This gear drives the output gear of a model-aircraft servo and carries the highest tooth load in it. Heights are in mm above the housing's base.

- Below, a fixed 0.8 steel pin ends at 13.2. Another gear on that pin ends at 10.97.
- Above, the cover has a blind 1.4 bore on the same axis, from 15.0 to 16.0.
- Input: 9-tooth pinion, module 0.2, 25°, shift +0.55, addendum 0.8 module, teeth from 10.7 to 12.27. Under them its own wheel, 3.47 in radius, ends at 10.7 and reaches beneath this gear.
- Output: 32-tooth wheel, module 0.2, 25°, shift −0.35, addendum 1.1 modules, from 12.3 to 14.7.
- Both mates share an axis 4.2 away. Backlash 0.025 and 0.02.
- At stall it passes on 7.3 mN m.
- Greased, in damp air. Yearly need: 200,000.

The mates and centres call for 33 teeth on the wheel and 10 on the pinion. With a pitch radius of 1 mm, the pinion's teeth push with 7.3 N at stall. Acetal keeps its strength in damp air, so the gear is moulded in it, wheel and pinion in one.

The pin ends partway up, so the gear has two kinds of bearing. Below, a 0.82 mm bore, 2.4 mm deep, runs on the pin. Above, the gear has its own 1.37 mm journal in the cover. The upper half of the pinion is therefore solid, where a bore would leave 0.4 mm under the tooth roots.

The wheel is 1 mm thick and ends 0.3 mm below the output wheel. The journal stops 0.08 mm short of its bore's end, and with 0.03 mm below the gear this lets it float. Its tip is chamfered to find the cover's bore. The three gates on the wheel's underside lie in dimples 0.2 mm deep, clear of the wheel below.

The part in CadQuery (millimetres):

```python
"""Top gear. It runs on the pin below, and above on a journal of its own, so that the upper half of its pinion is solid.

The part's origin lies on its axis at the wheel's underside, 11 mm above the housing's base; the Z_ values count from that base.
"""

import cadquery as cq
from math import acos, cos, degrees, radians, sin, tan


class Stage:
    def __init__(self, pinion, wheel, module, pressure_angle, shift, addenda, backlash):
        self.pinion, self.wheel = pinion, wheel
        self.module, self.pressure_angle = module, pressure_angle
        self.shift, self.addenda, self.backlash = shift, addenda, backlash


LEAD_IN, FLARE = 0.3, 0.2  # length of a lead-in, and how far it widens a small bore a side
THIRD_STAGE = Stage(9, 33, 0.2, 25, 0.55, (0.8, 1.2), 0.025)
LAST_STAGE = Stage(10, 32, 0.2, 25, 0.35, (0.9, 1.1), 0.02)  # the closest mesh, since its backlash reaches the horn undivided
Z_TOP_BORE = 16
TIP_CLEARANCE, TOOTH_CHAMFER = 0.2, 0.2  # the first in modules
FAST_WHEEL_T = 0.6
TOP_WHEEL_T = 1
WHEEL_GAP = 0.3  # twice the end play of a stack
TOP_FLOAT = 0.08
Z_BOTTOM_GEAR = 9.2
Z_CENTRE_GEAR = Z_BOTTOM_GEAR + FAST_WHEEL_T + WHEEL_GAP
Z_TOP_GEAR = Z_CENTRE_GEAR + FAST_WHEEL_T + WHEEL_GAP
GEAR_BORE_D = 0.82
PIN_L, Z_PIN, PIN_SPARE = 6, 7.2, 0.2
Z_TOP_PINION, TOP_JOURNAL_D = 14.85, 1.37
GATES, GATE_R, DIMPLE_D, DIMPLE_DEPTH = 3, 1.8, 1.1, 0.2
TIP_CHAMFER = 0.15
TOP_GEAR_BORE_L = Z_PIN + PIN_L + PIN_SPARE - Z_TOP_GEAR


def level(z):
    return cq.Workplane("XY", origin=(0, 0, z))


def polar(r, angle):
    return r * cos(radians(angle)), r * sin(radians(angle))


def lead_in(radius):
    """The mouth of a small bore, which opens downward."""
    return cq.Workplane(obj=cq.Solid.makeCone(radius + FLARE, radius, LEAD_IN))


def tooth_circles(stage, pinion):
    """Radii of the pitch, tip and root circles. Pinions are shifted out and wheels in."""
    teeth, shift = (stage.pinion, stage.shift) if pinion else (stage.wheel, -stage.shift)
    addendum, mates_addendum = stage.addenda if pinion else reversed(stage.addenda)
    return [stage.module * (teeth / 2 + rise) for rise in (0, shift + addendum, shift - mates_addendum - TIP_CLEARANCE)]


def gear_outline(stage, z, pinion):
    """Involute teeth with round roots, the first on +X."""
    teeth, shift = (stage.pinion, stage.shift) if pinion else (stage.wheel, -stage.shift)
    module, alpha = stage.module, radians(stage.pressure_angle)
    pitch_r, tip_r, root_r = tooth_circles(stage, pinion)
    base_r = pitch_r * cos(alpha)
    start_r = max(base_r, root_r + TIP_CLEARANCE * module)
    foot_r = root_r + TIP_CLEARANCE * module if pinion else start_r
    half_at_pitch = 90 / teeth + degrees((2 * shift * tan(alpha) - stage.backlash / module / 2) / teeth)

    def half(r):
        pressure = acos(min(base_r / r, 1))
        return half_at_pitch + degrees(tan(alpha) - alpha - tan(pressure) + pressure)

    middle_r = (start_r + tip_r) / 2
    step = 360 / teeth
    outline = level(z).moveTo(*polar(foot_r, -half(start_r)))
    for k in range(teeth):
        middle = k * step
        if start_r > foot_r:
            outline = outline.lineTo(*polar(start_r, middle - half(start_r)))
        outline = (
            outline.threePointArc(polar(middle_r, middle - half(middle_r)), polar(tip_r, middle - half(tip_r)))
            .lineTo(*polar(tip_r, middle + half(tip_r)))
            .threePointArc(polar(middle_r, middle + half(middle_r)), polar(start_r, middle + half(start_r)))
        )
        if start_r > foot_r:
            outline = outline.lineTo(*polar(foot_r, middle + half(start_r)))
        outline = outline.threePointArc(polar(root_r, middle + step / 2), polar(foot_r, middle + step - half(start_r)))
    return outline.close()


def pinion_teeth(stage, z_bottom, z_top):
    """A pinion whose teeth are chamfered at the top, where its wheel is put on."""
    tip_r = tooth_circles(stage, pinion=True)[1]
    chamfer = (
        cq.Workplane("XZ")
        .polyline([(tip_r - TOOTH_CHAMFER, z_top), (tip_r + TOOTH_CHAMFER, z_top - 2 * TOOTH_CHAMFER), (tip_r + TOOTH_CHAMFER, z_top)])
        .close()
        .revolve(360, (0, 0, 0), (0, 1, 0))
    )
    return gear_outline(stage, z_bottom, pinion=True).extrude(z_top - z_bottom).cut(chamfer)


def gate_dimples():
    """Under a wheel, so that the stubs of its gates stay clear of the wheel below."""
    dimple = cq.Solid.makeCone(DIMPLE_D / 2, DIMPLE_D / 2 - DIMPLE_DEPTH, DIMPLE_DEPTH)
    return cq.Workplane("XY").polarArray(GATE_R, 0, 360, GATES).eachpoint(lambda loc: dimple.moved(loc))


def compound_gear(driven_in, drives_in, wheel_t, height, bore_depth):
    """A wheel with the next stage's pinion on top, free on its axle."""
    return (
        gear_outline(driven_in, 0, pinion=False)
        .extrude(wheel_t)
        .union(pinion_teeth(drives_in, wheel_t, height))
        .cut(level(0).circle(GEAR_BORE_D / 2).extrude(bore_depth))
        .cut(lead_in(GEAR_BORE_D / 2))
        .cut(gate_dimples())
    )


journal = (
    level(Z_TOP_PINION - Z_TOP_GEAR)
    .circle(TOP_JOURNAL_D / 2)
    .extrude(Z_TOP_BORE - TOP_FLOAT - Z_TOP_PINION)
    .faces(">Z")
    .edges()
    .chamfer(TIP_CHAMFER)
)

result = compound_gear(THIRD_STAGE, LAST_STAGE, TOP_WHEEL_T, Z_TOP_PINION - Z_TOP_GEAR, TOP_GEAR_BORE_L).union(journal)
```
